Instruments fly in a round, sealed cabin under a balloon. They need a floor to be strapped to.

Positions are from the cabin's axis, heights from the floor's underside.
- Payload: 0.4 kg, 80 × 70 × 30 mm, centred. At 100 g on landing it presses with 400 N, downward or sideways.
- Two crossed hook-and-loop straps, 16 mm wide and 1.2 mm thick, go round payload and floor.
- The cabin's wall curves inward below; its inside radius is 73 mm at the underside.
- The lid is 38 mm up.
- Four blocks on the wall carry the floor, with M3 threads at radius 65, bearings 45°, 135°, 225° and 315°.
- A cable with its contacts passes at (52, 15) and needs 8 mm. An antenna post with a 7.8 mm spigot stands at radius 61, bearing 247°.
- Build one a year.

Payload and straps take 32.4 of the 38 mm, so the floor may be 5.5 mm thick at most. Five-ply birch plywood of 4 mm is light, and it is laser-cut and varnished.

Taken as a beam between blocks 92 mm apart, the floor sees 200 × 46 - 200 × 17.5 = 5,700 N·mm. Across the middle, less two strap slots, 139 mm of width gives 371 mm³ and 15 MPa. On four blocks the floor bends the other way too, with (200 × 46 - 200 × 20) / 371 = 14 MPa, so one of the two always lies across the face grain. There five-ply birch takes nearly 30 MPa, but the usual 4 mm sheet has three plies, takes only about 10 and could crack on landing: it must not be used here. Sideways, each screw bears with 100 / (3 × 4) = 8 MPa.

The disc has a radius of 72.5 mm, half a millimetre inside the wall's curve. Strap slots are 19 × 3 mm and stand 84 and 74 mm apart between their inner edges. The straps therefore come up close beside the payload and keep it from sliding. Two 8 mm holes serve the cable and the antenna post.

The part in CadQuery (millimetres):

```python
"""Cabin floor. Two crossed straps hold the payload on it."""

from math import cos, radians, sin
import cadquery as cq

M3_CLEAR = 3.4
STRAP_W = 16
STRAP_SLOT = 3
FLOOR_T = 4
FLOOR_R = 72.5
FLOOR_SCREW_R = 65
FLOOR_BEARINGS = (45, 135, 225, 315)
PAYLOAD_W, PAYLOAD_L = 84, 74  # between the straps' slots
FLOOR_HOLE, FLOOR_HOLE_D = (52, 15), 8  # for the cabin's lead
PATCH_BEARING = 247
PATCH_R = 61


def polar(r, bearing):
    return r * cos(radians(bearing)), r * sin(radians(bearing))


result = (
    cq.Workplane("XY")
    .circle(FLOOR_R)
    .extrude(FLOOR_T)
    .faces(">Z")
    .workplane(origin=(0, 0, 0))
    .pushPoints([polar(FLOOR_SCREW_R, bearing) for bearing in FLOOR_BEARINGS])
    .hole(M3_CLEAR)
    .pushPoints([FLOOR_HOLE, polar(PATCH_R, PATCH_BEARING)])
    .hole(FLOOR_HOLE_D)
    .rarray(PAYLOAD_W + STRAP_SLOT, 1, 2, 1)
    .slot2D(STRAP_W + STRAP_SLOT, STRAP_SLOT, 90)
    .cutThruAll()
    .rarray(1, PAYLOAD_L + STRAP_SLOT, 1, 2)
    .slot2D(STRAP_W + STRAP_SLOT, STRAP_SLOT)
    .cutThruAll()
)
```
